Each robot has two sweeping brushes on upright shafts. Design the last gear of their drive together with its shaft; 100,000 a year. Datum: the gearbox's inner floor, z up. A nylon pinion drives it at 18.5 mm: 10 teeth, module 0.5, 20°, shift +0.3, from z = 0.2 to 4; the ratio is 6.4:1. The floor has a plain bearing, 7.16 mm at z = 0 and 7.07 mm at z = -4.5. The cover has a blind one, from 5.16 mm at z = 3.8 to 5.04 mm at z = 9.5. Below the box sits the soft brush hub, with a square hole, from 4.66 mm at z = -5.1 to 4.56 mm at z = -10. A 2.2 x 8 mm thread-forming screw holds it from below, its head at z = -11.7. Torque is 12 mN m at 195 rpm, and 60 mN m when hair jams the brush. Dust and wet floors are close by.

The ratio asks for 64 teeth. I mould gear, both journals and the brush's square in one piece of acetal, which slides well in plain plastic bearings, hardly swells when wet, and suits the nylon pinion. A jam puts only 60 mN m / 16 mm = 3.8 N on the teeth, so 3 mm of width is ample.

The lower journal is 7 mm and the upper 5 mm. Both taper with their bores, which keeps about 0.15 mm of play along their length. A 10 mm collar under the gear runs on the floor, so the teeth don't rub on it.

The 4.6 mm square lets the owner pull the brush off and put it back without aligning anything but its flats. A 1.7 mm hole from below takes the screw, and a 2.6 mm bore from above thins the thick middle; 1.5 mm of solid material stays between them. A recess on top leaves a web of 1.7 mm.

The part in CadQuery (millimetres):

```python
"""Brush gear. Here z = 0 is the ground under the robot; the brief's datum, the gearbox's inner floor, lies at z = 21.5."""

import math
import cadquery as cq

THIN = 1.5
RIB_DRAFT = 0.6
SMALL_PILOT = 1.7
LAST_BRUSH = (0.5, 10, 64)
SHIFT = 0.3
BACKLASH = 0.06  # off each gear's teeth and roots: room for nylon to swell by 1.6 %
BOX_Z = 20
BOX_RIM = 31
BRUSH_SHAFT = 7
BRUSH_SQUARE = 4.6
SQUARE_Z = (11.5, 16.4)
BOX_FLOOR = BOX_Z + THIN
BRUSH_GEAR_Z, BRUSH_GEAR_W, BRUSH_TOP_D = BOX_FLOOR + 0.5, 3, 5


def tan(degrees):
    return math.tan(math.radians(degrees))


def post(d, tip, root, draft=RIB_DRAFT):
    """A round boss, d across at its tip and wider by the draft toward its root."""
    high = abs(root - tip)
    direction = cq.Vector(0, 0, root - tip)
    cone = cq.Solid.makeCone(d / 2, d / 2 + high * tan(draft), high, cq.Vector(0, 0, tip), direction)
    return cq.Workplane(obj=cone)


def cylinder(d, z0, z1):
    return cq.Workplane("XY", origin=(0, 0, z0)).circle(d / 2).extrude(z1 - z0)


def wheel(stage, z0, width):
    """A stage's wheel with involute teeth and a gap on the x axis."""
    module, _, count = stage
    pitch = module * count / 2
    base, tip, root = pitch * math.cos(math.radians(20)), pitch + module * (1 - SHIFT), pitch - module * (1.25 + SHIFT) - BACKLASH
    middle, step = (root + tip) / 2, 2 * math.pi / count

    def involute(r):
        return math.sqrt((r / base) ** 2 - 1) - math.acos(base / r)

    def at(r, k, side):
        half = (module * (math.pi / 2 - 2 * SHIFT * tan(20)) - BACKLASH) / 2 / pitch + involute(pitch) - involute(r)
        angle = (k + 0.5) * step + side * half
        return r * math.cos(angle), r * math.sin(angle)

    outline = cq.Workplane("XY", origin=(0, 0, z0)).moveTo(*at(root, 0, -1))
    for k in range(count):
        outline = (
            outline.threePointArc(at(middle, k, -1), at(tip, k, -1))
            .lineTo(*at(tip, k, 1))
            .threePointArc(at(middle, k, 1), at(root, k, 1))
        )
        if k < count - 1:
            outline = outline.lineTo(*at(root, k + 1, -1))
    return outline.close().extrude(width)


top, (end, shoulder) = BRUSH_GEAR_Z + BRUSH_GEAR_W, SQUARE_Z

recess = cq.Workplane("XY", origin=(0, 0, top - 1.3)).circle(13.4).circle(4.6).extrude(1.3)
top_post = post(BRUSH_TOP_D - 0.1, BOX_RIM - 0.6, top).faces(">Z").edges().chamfer(0.3)
square = (
    cq.Workplane("XY", origin=(0, 0, shoulder))
    .workplane(invert=True)
    .placeSketch(cq.Sketch().rect(BRUSH_SQUARE, BRUSH_SQUARE).vertices().fillet(0.4))
    .extrude(shoulder - end, taper=RIB_DRAFT)
)

gear = (
    wheel(LAST_BRUSH, BRUSH_GEAR_Z, BRUSH_GEAR_W)
    .cut(recess)
    .union(top_post)
    .union(cylinder(BRUSH_SHAFT + 3, BOX_FLOOR + 0.1, BRUSH_GEAR_Z))
    .union(post(BRUSH_SHAFT - 0.1, shoulder, BRUSH_GEAR_Z))
    .union(square)
    .cut(post(2.6, BOX_RIM - 0.6, shoulder + 3.7, -RIB_DRAFT))
    .cut(cylinder(SMALL_PILOT, end, shoulder + 2.2))
)

result = gear
```
